When a drawer is pushed into its rack, a rail on each side has to find the open end of a sheet-steel bracket that nobody can see. Design the lead-in for that end.

Datum: x outward from the drawer's side, y back from the bracket's front edge, z from mid-height. The bracket is 40 high. Its web lies at x 4 to 5.5, with a window at y 7.9 to 11.1, z ±2.5. Its hems leave a gap from x 2 to 4, out to z ±18.5 at the rounded ends. The rail's neck is 22 high out to x 2.2 and its head 31 high out to x 3.7. Within z ±6 the rail is only 1.7 deep.

Stay inside x 6.5, where the rack's posts begin, and clear of the drawer's side. It is fitted by hand from the front, without tools, and must not tilt. Quantity: 4,000 a year.

Acetal suits a piece that a metal rail rubs against and that has to snap in, and injection moulding gives the funnel and the catch in one shot. The body adds only 5 mm to the bracket. Its mouth is about 36 mm high at the front and narrows to just over the rail's 31, so the rail can arrive 2 mm high or low.

A tongue 7 mm wide and 1.2 thick runs back along the web, in the rail's shallow middle, and clears the rail by 1.1 mm. Its 0.8 mm barb slopes on the way in and is square on the way out. Bending it over 8 mm strains the root by about 1.5 x 1.2 x 0.8/8² = 2.25%, which acetal takes.

The tongue's front end lies only 0.3 mm behind the mouth, so the rail reaches it before the funnel has centred it. A tongue 10 mm wide would have 1 mm to spare above and below it in the rail's middle, and a rail that arrives 2 mm high or low would butt against it. At 7 mm wide it has 2.5 mm.

Two pegs, 1.9 mm thick and 7 long, sit in the hems' gap and stop the cap from tilting. It stays 0.5 mm off the drawer's side. The drawer can thus arrive 0.5 mm to one side, with the rail's head out to x 4.2. A floor that starts square at x 3.8 would catch 0.4 mm of the head, so above and below the tongue it slopes, from x 4.4 at the mouth to 3.8 at 3 mm behind it. That leaves the drawer at most 0.1 mm to one side, so the head of the opposite rail, which starts at x 2.2, also clears its bracket's hems by 0.1 mm.

The part in CadQuery (millimetres):

```python
"""End cap. x and z are the brief's; the bracket's front edge is at y = 330."""

import cadquery as cq

SIDES = (1, -1)
THICK = 1.5
BRACKET_Y = 330
BRACKET_HALF = 20
BRACKET_DEEP = 5.5
RAIL_HEAD = 15.5
CAP_LONG, CAP_GAP, BARB_Y, BARB_HIGH = 5, 0.5, 339.5, 0.8
CAP_PEG_X, CAP_PEG_Z, CAP_PEG_LONG = (2.05, 3.95), (15.9, 17.7), 7
SHUT_OFF = 3


def block(x0, x1, y0, y1, z0, z1):
    return cq.Workplane(origin=(x0, y0, z0)).box(x1 - x0, y1 - y0, z1 - z0, centered=False)


def cap_blank():
    return (
        cq.Workplane("YZ", origin=(CAP_GAP, 0, 0))
        .center(BRACKET_Y - CAP_LONG / 2, 0)
        .rect(CAP_LONG, 2 * BRACKET_HALF)
        .extrude(BRACKET_DEEP - CAP_GAP, taper=SHUT_OFF)
        .faces(">X")
        .edges("<Z or >Z")
        .fillet(2)
    )


web, front = BRACKET_DEEP - THICK, BRACKET_Y - CAP_LONG

channel = (
    cq.Workplane("XZ", origin=(0, front, 0))
    .polyline([(CAP_GAP, -RAIL_HEAD - 0.4), (web - 0.2, -RAIL_HEAD - 0.2), (web - 0.2, RAIL_HEAD + 0.2), (CAP_GAP, RAIL_HEAD + 0.4)])
    .close()
    .extrude(-CAP_LONG)
)

# room over the floor, which slopes at the mouth and is level before the funnel is as narrow as the channel
slope = (
    cq.Workplane("XY")
    .polyline([(0, front - 1), (web + 0.6, front - 1), (web - 0.2, front + 3), (web - 0.2, BRACKET_Y), (0, BRACKET_Y)])
    .close()
    .extrude(BRACKET_HALF, both=True)
)

# funnel for the rail
funnel = (
    cq.Workplane("YZ", origin=(CAP_GAP, 0, 0))
    .polyline([(front - 1, -RAIL_HEAD - 3), (front + 4, -RAIL_HEAD), (front + 4, RAIL_HEAD), (front - 1, RAIL_HEAD + 3)])
    .close()
    .extrude(BRACKET_DEEP - CAP_GAP, taper=SHUT_OFF)
    .intersect(slope)
)

# snap tongue
tongue = block(web - 1.2, web, front + 0.3, BARB_Y + 3, -3.5, 3.5)  # narrow enough for a rail 2 mm high or low
tongue = tongue.union(block(web - 1.2, web + 0.5, front + 0.3, front + 4, -3.5, 3.5))  # its root reaches down into the sloped floor
barb = (
    cq.Workplane("XY")
    .polyline([(web, BARB_Y - 1.5), (web + BARB_HIGH, BARB_Y - 1.5), (web, BARB_Y + 1.5)])
    .close()
    .extrude(2.3, both=True)
)

cap = cap_blank().cut(channel).cut(funnel).union(tongue).union(barb)

for s in SIDES:  # pegs in the bracket's hems keep it from tilting
    peg = (
        cq.Workplane("YZ", origin=(CAP_PEG_X[0], 0, 0))
        .center(BRACKET_Y + (CAP_PEG_LONG - 1) / 2, s * sum(CAP_PEG_Z) / 2)
        .rect(CAP_PEG_LONG + 1, CAP_PEG_Z[1] - CAP_PEG_Z[0])
        .extrude(CAP_PEG_X[1] - CAP_PEG_X[0], taper=1)
    )
    cap = cap.union(peg)

result = cap
```
